The rod of a water turbine's spear valve slides in two plain bearings, one in the nozzle's waterway and one just before the rod's packing. Design one part for both places. The rod is ground stainless steel, 49.94 in diameter, and moves 75 mm at under 5 mm/s, a few times an hour. Side load reaches about 1 kN when the drive seats the spear. Both places are under water that may carry sand, and neither can be greased. The smaller of the two steel hubs is 84 across, and the shorter one leaves 55 of length; their bores are made to suit this part. We need 80 a year.

Slow, wet sliding without grease suits tin bronze, CuSn12, turned from cast tube. With a length of 50 on the 50 rod the pressure is 1000 / (50 × 50) = 0.4 MPa, which is little for bronze, and the length guides the rod well.

The wall is 5, so the hubs are bored to 60, and the smaller one keeps 12 of metal all round. The bush is held by a press fit: its outside is 60.11. Pressing it in closes the bore by a little less, as the hub stretches too: by about 0.09 in the hub of 84 and 0.10 in the larger one. The bore is turned to 50.11, so it ends at 50.01 to 50.02. That leaves 0.07 to 0.08 of play on the rod, which suits so slow a slide, with no reaming after assembly.

Both ends have the same lead, 0.5 deep and 1.5 long on the outside, and a 0.5 chamfer in the bore. The bush starts straight and can't be put in the wrong way round.

The model, in build123d:

```python
"""Rod bush."""

from build123d import *

BUSH_STRAIN = 0.0018  # interference of a bush, as a share of its diameter
ROD_BUSH = (50, 60, 50)


def outline(points, plane=Plane.XY):
    """A closed sketch through points; a third number rounds that corner, or chamfers it if it is negative."""
    with BuildSketch(plane) as sketch:
        Polygon(*[p[:2] for p in points], align=None)
        for x, y, size in (p for p in points if any(p[2:])):
            (fillet if size > 0 else chamfer)(sketch.vertices().sort_by_distance((x, y, 0))[0], abs(size))
    return sketch.sketch


def turned(*points, mode=Mode.ADD):
    """Revolves a half section of (radius, z) points about Z."""
    revolve(outline(points, Plane.XZ), Axis.Z, mode=mode)


def bush(bore, outside, length):
    """Its bore closes to size as it is pressed in."""
    inside, r = [(d + round(BUSH_STRAIN * outside, 2)) / 2 for d in (bore, outside)]
    with BuildPart() as sleeve:
        turned((inside, 0, -0.5), (r - 0.5, 0), (r, 1.5), (r, length - 1.5), (r - 0.5, length), (inside, length, -0.5))
    return sleeve.part


result = bush(*ROD_BUSH)
```
